Inside a round tank of 167 mm bore, water or water-glycol at -10 to +80 °C has to give up to 670 W to boiling R134a at up to 10.3 bar, and the tank's lid must lift off with pump and heater while the refrigerant stays sealed in. Measured from the tank's axis and the top of its 2 mm floor, the pump and heater need a free cylinder of 58 mm radius, and the lowest liquid level is at 119 mm. The refrigerant connections are 58 mm below the floor's top, under 8.3 mm holes: the inlet at 57.7 mm right and 52.9 mm forward, the outlet at 23.5 mm left and 74.6 mm forward. Yearly need: 1,500.

Since the lid must come off without opening the circuit, the coil belongs to the tank: both its ends go down through the floor and are welded there. That calls for stainless tube. I use 316, 8 mm across with a 1 mm wall, CNC bent and passivated after welding.

The coil has eight turns at 66 mm radius, which makes 3.3 m of tube and π × 8 mm × 3.3 m = 0.083 m². At 670 W that is 8 kW/m². The turns are 10 mm apart, so liquid can pass through 2 mm gaps.

Inside, 62 mm radius stays free, 4 mm more than pump and heater need. The top of the coil is at 108 mm, 11 mm under the lowest level, so all of it stays wet.

Refrigerant enters at the top turn and works down, so oil drains toward the outlet. The inlet leg therefore climbs outside the coil, 4 mm from the turns and 1.3 mm from the tank's wall. The bends to the legs have a 24 mm radius, three tube diameters.

CAD program (OpenSCAD, mm):

```openscad
// Evaporator, about the tank's axis: +x is right, -y forward, and the top of the tank's floor is at z = 303.

$fn = 120;

r = 66;
pitch = 10;
turns = 8;
low = 327;
bend = 24;
reach = 42;
start = 285;
end = 245;
EVAPORATOR_D = 8;
wall = 1;
high = low + turns * pitch;
SIDES = 48;  // facets round the tube

X = [1, 0, 0];
Y = [0, 1, 0];
Z = [0, 0, 1];

function unit(v) = v / norm(v);

// Stations along a path are pairs of a point and a tangent.
function tangent_arc(a, b, tangent) =
    let (
        chord = b - a,
        along = chord * tangent,
        inward = unit(chord - tangent * along),
        sweep = 2 * atan2(chord * inward, along),
        radius = norm(chord) / (2 * sin(sweep / 2)),
        steps = max(1, ceil($fn * sweep / 360))
    )
    [for (k = [1:steps])
        let (angle = sweep * k / steps)
        [a + radius * (sin(angle) * tangent + (1 - cos(angle)) * inward),
         cos(angle) * tangent + sin(angle) * inward]];

function arc_pair(from, to) =
    let (
        a = from[0], s = from[1],
        b = to[0], t = to[1],
        along = (b - a) * (s + t),
        turn = 2 - 2 * (s * t),
        arm = (sqrt(along * along + turn * ((b - a) * (b - a))) - along) / turn,
        middle = (a + b + (s - t) * arm) / 2
    )
    concat(tangent_arc(a, middle, s),
           tangent_arc(middle, b, unit(b - t * arm - middle)));

function helix(u) =
    let (angle = 360 * turns * u)
    [[r * cos(angle), r * sin(angle), low + (high - low) * u],
     unit([-2 * PI * r * sin(angle), 2 * PI * r * cos(angle), pitch])];

// Follows the helix with pairs of tangent arcs, entering and leaving along Y.
function arcs(pairs) =
    let (
        marks = [0.15, each [1:pairs - 1], pairs - 0.15],
        stations = [[[r, 0, low], Y], for (k = marks) helix(k / pairs), [[r, 0, high], Y]]
    )
    [stations[0], for (k = [0:len(stations) - 2]) each arc_pair(stations[k], stations[k + 1])];

function ring(station, side, radius) =
    let (u = unit(side), v = cross(station[1], u))
    [for (j = [0:SIDES - 1])
        let (angle = 360 * j / SIDES)
        station[0] + radius * (cos(angle) * u + sin(angle) * v)];

// Up through the tank's floor, round the helix to the top, and down again outside it.
rise = [
    [[r, -reach, end], Z],
    [[r, -reach, low - bend], Z],
    each tangent_arc([r, -reach, low - bend], [r, bend - reach, low], Z)
];
coil = arcs(2 * turns);
fall = [
    [[r, reach - bend, high], Y],
    each tangent_arc([r, reach - bend, high], [r, reach, high - bend], Y),
    [[r, reach, end], -Z]
];

function skin(radius) = [
    for (s = rise) ring(s, X, radius),
    for (s = coil) ring(s, cross(s[1], Z), radius),
    for (s = fall) ring(s, X, radius)
];

// The skin runs along the outside and back through the bore.
module tube(d, wall) {
    outer = skin(d / 2);
    inner = skin(d / 2 - wall);
    rings = [each outer, for (i = [len(inner) - 1:-1:0]) inner[i]];
    count = len(rings);
    polyhedron(
        points = [for (loop = rings) each loop],
        faces = [
            for (i = [0:count - 1], j = [0:SIDES - 1])
                let (
                    here = i * SIDES,
                    next = (i + 1) % count * SIDES,
                    k = (j + 1) % SIDES
                )
                each [[here + j, next + j, next + k], [here + j, next + k, here + k]]
        ],
        convexity = 20
    );
}

rotate([0, 0, start])
    tube(EVAPORATOR_D, wall);
```
